Belt and motor of a laboratory granulator are reached through a 680 × 480 mm opening in the cabinet's front, and the cover for it must keep out fingers and splashes (IP54) and open only with a tool. Fixing points lie every 176 mm across and 168 mm up round a 704 × 504 mm rectangle centred on the opening: M5 studs at the two upper corners, M5 screws at the other twelve, each with a 15 mm spacer that stops a 3 mm sponge gasket at 2 mm. One person lifts the cover off by two bow handles, tapped M5 at 96 mm centres and screwed on from behind; the studs alone must carry it while the screws go in, and 30 covers are made a year.

A flat plate is enough here, because the spacers at fourteen points set the gasket's squeeze and hold the plate flat. It is 304 sheet, 1.9 mm, laser cut with all its holes, and needs no folding.

At 728 × 528 mm it overlaps the opening by 24 mm on every side. The fixing holes run along the middle of that overlap, 12 mm from the edge. They are 5.5 mm, which gives the M5 studs and screws 0.25 mm of play all round.

The plate weighs 7.28 × 5.28 × 0.019 dm³ × 8 kg/dm³ = 5.8 kg. The handles therefore stand upright 440 mm apart, for two hands, and level with the middle so that the cover doesn't tip.

Its corners are rounded to 12 mm and the rim is broken 0.4 mm on both faces, since a laser-cut edge would be sharp to whoever carries it.

The part in build123d (millimetres):

```python
"""Service cover. Gives access to belt and motor"""

from build123d import *

SKIN = 1.9
EDGE_BREAK = 0.4  # ground on the cut edges of large sheets where a hand meets them
HATCH_W = 680
HATCH_H = 480
HATCH_LAP = 24
HATCH_FIXINGS = [(i * (HATCH_W + HATCH_LAP) / 4, j * (HATCH_H + HATCH_LAP) / 6) for i in range(-2, 3) for j in (-3, -1, 1, 3) if abs(i) == 2 or abs(j) == 3]  # across, and down
COVER_GRIPS = (-220, 220)
BOW_PITCH = 96
GRIP_SCREWS = [(x, k * BOW_PITCH / 2) for x in COVER_GRIPS for k in (-1, 1)]
UP = (0, 0, 1)
ON_BASE = (Align.CENTER, Align.CENTER, Align.MIN)


def rounded(w, h, r, plane=Plane.XY):
    with BuildSketch() as sketch:
        RectangleRounded(w, h, r)
    return plane * sketch.sketch


def boss(d, length, *places, way=UP, mode=Mode.ADD):
    with Locations(*[Plane(origin=p, z_dir=way).location for p in places or [(0, 0, 0)]]):
        Cylinder(d / 2, length, align=ON_BASE, mode=mode)


def drill(d, depth, *places, way=UP):
    boss(d, depth, *places, way=way, mode=Mode.SUBTRACT)


def cut_service_cover():
    with BuildPart() as part:
        extrude(rounded(HATCH_W + 2 * HATCH_LAP, HATCH_H + 2 * HATCH_LAP, 12), SKIN)
        drill(5.5, SKIN, *[(*p, 0) for p in HATCH_FIXINGS + GRIP_SCREWS])
    return part.part


sheet = cut_service_cover()

with BuildPart() as part:
    add(sheet)
    chamfer([edge for face in part.faces().filter_by(Axis.Z) for edge in face.outer_wire().edges()], EDGE_BREAK)

result = part.part
```
